- Ends the turn of a robot's turret just past 170° to either side, before the cables in the base are overwound.
- Datum: a milled pad under the turret's rim, depths downward. The block's centre lies 174 mm from the turning axis. The pad reaches 10 mm inward and 13 mm outward of that point and 30 mm to each side. The cast aluminium above it is deep enough for holes of 16 mm.
- It strikes a urethane sleeve, 22 mm across, on a pin of the base. The pin stands at the same radius, 180° from the block's middle position, and the sleeve fills depths 3 to 18 mm.
- The base's drum, 161 mm in radius at its top, begins at depth 9 mm; the connector box lies at 17 mm.
- Blow at the motor's peak: 815 N m, or 4.7 kN at the sleeve, from either side.
- 1,500 a year.

The angle fixes the length. Contact at 170.4° leaves 9.6° to the pin, and 174 × sin 9.6° = 29 mm. Take off the sleeve's 11 mm and the block reaches 18 mm to each side, so it is 36 mm long. At 10 mm deep it overlaps the sleeve by 7 mm and clears the connector box by 7 mm. At 18 mm wide it passes 4 mm outside the drum.

Screws alone would be loaded sideways, so a hardened 8 mm dowel through the middle takes the blow: 4,700 / 50 = 94 MPa in shear. Its hole is reamed to 8.02 mm, so the block slips on. Two M6 screws, 22 mm apart, hold it up and keep it from turning, with their heads sunk.

I mill it from bright C45 flat bar, sawn to length, and blacken it. The counterbores leave just 1.5 mm at each end face. The sleeve strikes right there, and the screw heads stand 0.5 mm behind, so that wall may dent in a hard stop.

The part in OpenSCAD (millimetres):

```openscad
// J1 stop block, drawn upside down: z = 0 lies on the turret's pad and z counts the depth below it; x points away from the turning axis.

$fn = 96;
eps = 0.01;

DOWEL_FIT = 0.02;  // a dowel's hole is reamed this much under size to grip it in aluminium, or over size to slip on
CLEAR = 6.6;  // M6
HEAD = 10;  // ISO 4762

J1_BLOCK_T = 10;
J1_BLOCK_BOLTS = [[0, -11], [0, 11]];
J1_BLOCK_GRIP = 4;  // under the bolts' heads
STOP_DOWEL_D = 8;  // the hardened dowel takes the blow
J1_STOP = [18, 36];

module bolt_hole() {
    translate([0, 0, -eps])
        cylinder(d = CLEAR, h = J1_BLOCK_GRIP + 2 * eps);
    translate([0, 0, J1_BLOCK_GRIP])
        cylinder(d = HEAD + 1, h = J1_BLOCK_T - J1_BLOCK_GRIP + eps);
}

difference() {
    translate([-J1_STOP[0] / 2, -J1_STOP[1] / 2, 0])
        cube([J1_STOP[0], J1_STOP[1], J1_BLOCK_T]);

    for (p = J1_BLOCK_BOLTS)
        translate(p) bolt_hole();

    translate([0, 0, -1])
        cylinder(d = STOP_DOWEL_D + DOWEL_FIT, h = J1_BLOCK_T + 2);
}
```
